At the front of a racing drone this part holds the pilot's camera, which is 14 mm wide and high, 10 mm deep, and has M2 threads in both sides. The camera must tilt by hand from 10 to 40 degrees upward, stop at both ends and stay where it is set. Heights are from the floor plate, the nose points to -y, and x is from the centre line.

The camera's pivot is at y = -31, 9 mm up, in the middle of its case. The lens reaches 12.2 mm ahead of the pivot and has a 15 mm ring at its root. Two 3.5 mm posts, 20 mm tall, stand at (±11, -35). The forked deck above them is 2 mm thick, with prongs 4 mm wide. Side covers bring a 1.6 mm tongue, 2 mm deep, to x = ±11 at y = -25.5. Propellers sweep a 31.5 mm radius about (±46, -46). It meets gates and poles daily, and 400 are made a year.

Two cheeks slide over the posts in 3.8 mm bores, and a low sill joins them. The camera sits between 5 mm pads that stand 0.7 mm proud, so the side screws squeeze its case only there and friction holds the tilt. The screw heads lie sunk in 4 mm bores.

The sill's two slopes meet the camera's case at 10 and 40 degrees and are the stops; a scoop clears the lens. The cheeks' tops are grooved 2 mm deep for the deck's prongs, which trap the part without screws of its own. Upright grooves at the back take the covers' tongues with 0.15 mm of play a side.

With its outside at x = ±14.2 and rounded front corners it clears the propellers by about 2 mm. I print it standing in PETG, so that the post bores come out round. PETG keeps the clamp stiff, but a hard hit will crack it.

CAD program (CadQuery, mm):

```python
"""Nose. Two cheeks over the front standoffs, joined by a sill whose two slopes stop the camera's tilt."""

from math import cos, radians, sin, tan
import cadquery as cq

BOTTOM_Z, BOTTOM_T, TOP_T = 2, 3, 2
POST_D, POST_L = 3.5, 20
DECK_Z = BOTTOM_Z + BOTTOM_T
TOP_Z = DECK_Z + POST_L
ROOF_Z = TOP_Z + TOP_T
FRONT_POST = (11, -35)
NOSE_Y = -38
FORK_W, FORK_ROOT, FORK_R = 4, -29, 1
CHEEK_IN, CHEEK_OUT, CHEEK_REAR, CHEEK_R = 7.7, 14.2, -25.5, 2.8
CHEEK_PAD_D = 5
PRINT_PLAY, PRINT_HOLE = 0.15, 2.4  # play a side, and an M2 clearance hole, in printed pieces
CAMERA_SCREW_X, CAMERA_SCREW_BORE = 12.7, 4  # the heads lie sunk in the cheeks
TONGUE_X, TONGUE_T, TONGUE_L = 11, 1.6, 2  # a side panel's hold in the nose
CAMERA_Y = -31
CAMERA_Z = 14
TILT_RANGE = (10, 40)
CAMERA_W = 14
CAMERA_L = 10
LENS_FRONT = 12.2
LOCK_D = 15


def both_sides(*points):
    return [(side * x, y) for x, y in points for side in (-1, 1)]


pivot = CAMERA_Z - DECK_Z
low, high = TILT_RANGE
ridge = CAMERA_W / 2 / cos(radians((high - low) / 2))
ridge_y, ridge_z = CAMERA_Y - ridge * sin(radians((high + low) / 2)), pivot - ridge * cos(radians((high + low) / 2))

nose = (
    cq.Workplane("XY", origin=(0, NOSE_Y, 0))
    .box(2 * CHEEK_OUT, CHEEK_REAR - NOSE_Y, POST_L + TOP_T, centered=(True, False, False))
    .edges("|Z and <Y")
    .fillet(CHEEK_R)
)

# the camera's room above the sill
room = (
    cq.Workplane("YZ")
    .polyline([
        (NOSE_Y, ridge_z + (ridge_y - NOSE_Y) * tan(radians(low))),
        (ridge_y, ridge_z),
        (ridge_y + (ridge_z - 0.8) / tan(radians(high)), 0.8),
        (ridge_y + (ridge_z - 0.8) / tan(radians(high)), 0),
        (CHEEK_REAR, 0),
        (CHEEK_REAR, ROOF_Z),
        (NOSE_Y, ROOF_Z),
    ])
    .close()
    .extrude(CHEEK_IN, both=True)
)
nose = nose.cut(room)

# scoop for the lens
scoop = (
    cq.Workplane(cq.Plane((0, CAMERA_Y, pivot), (1, 0, 0), (0, -cos(radians(low)), sin(radians(low)))))
    .workplane(offset=CAMERA_L / 2 - 0.5)
    .circle(LOCK_D / 2 + 0.15)
    .extrude(LENS_FRONT)
)
nose = nose.cut(scoop)

# bed for the top plate's fork
bed = cq.Workplane("XY", origin=(0, 0, POST_L))
tines = bed.pushPoints(both_sides(FRONT_POST)).rect(FORK_W + 2 * PRINT_PLAY, 2 * (CHEEK_REAR - NOSE_Y)).extrude(TOP_T)
corners = bed.pushPoints(both_sides((CHEEK_OUT, NOSE_Y))).rect(FORK_W, CHEEK_R + 1).extrude(TOP_T)
root = (
    bed.center(0, FORK_ROOT - FORK_R)
    .rect(2 * FRONT_POST[0], CHEEK_REAR - NOSE_Y, centered=(True, False))
    .extrude(TOP_T)
)
nose = nose.cut(tines).cut(corners).cut(root)

for side in (-1, 1):  # pads that bear on the camera
    pad = cq.Solid.makeCone(
        CHEEK_PAD_D / 2 + CHEEK_IN - CAMERA_W / 2,
        CHEEK_PAD_D / 2,
        CHEEK_IN - CAMERA_W / 2,
        cq.Vector(side * CHEEK_IN, CAMERA_Y, pivot),
        cq.Vector(-side, 0, 0),
    )
    nose = nose.union(cq.Workplane(obj=pad))

nose = nose.cut(
    cq.Workplane("YZ", origin=(0, CAMERA_Y, pivot)).circle(PRINT_HOLE / 2).extrude(2 * CHEEK_OUT, both=True)
)
for side in (-1, 1):
    nose = nose.cut(
        cq.Workplane("YZ", origin=(side * CAMERA_SCREW_X, CAMERA_Y, pivot))
        .circle(CAMERA_SCREW_BORE / 2)
        .extrude(side * CHEEK_OUT)
    )

# grooves for the side panels
grooves = (
    cq.Workplane("XY")
    .pushPoints(both_sides((TONGUE_X, CHEEK_REAR)))
    .rect(TONGUE_T + 2 * PRINT_PLAY, 2 * (TONGUE_L + 2 * PRINT_PLAY))
    .extrude(POST_L)
)
nose = nose.cut(grooves)

nose = nose.cut(
    cq.Workplane("XY").pushPoints(both_sides(FRONT_POST)).circle(POST_D / 2 + PRINT_PLAY).extrude(POST_L + TOP_T)
)
for x, y in both_sides(FRONT_POST):
    lead_in = cq.Solid.makeCone(POST_D / 2 + 0.5, POST_D / 2, 0.5, cq.Vector(x, y, 0), cq.Vector(0, 0, 1))
    nose = nose.cut(cq.Workplane(obj=lead_in))

result = nose
```
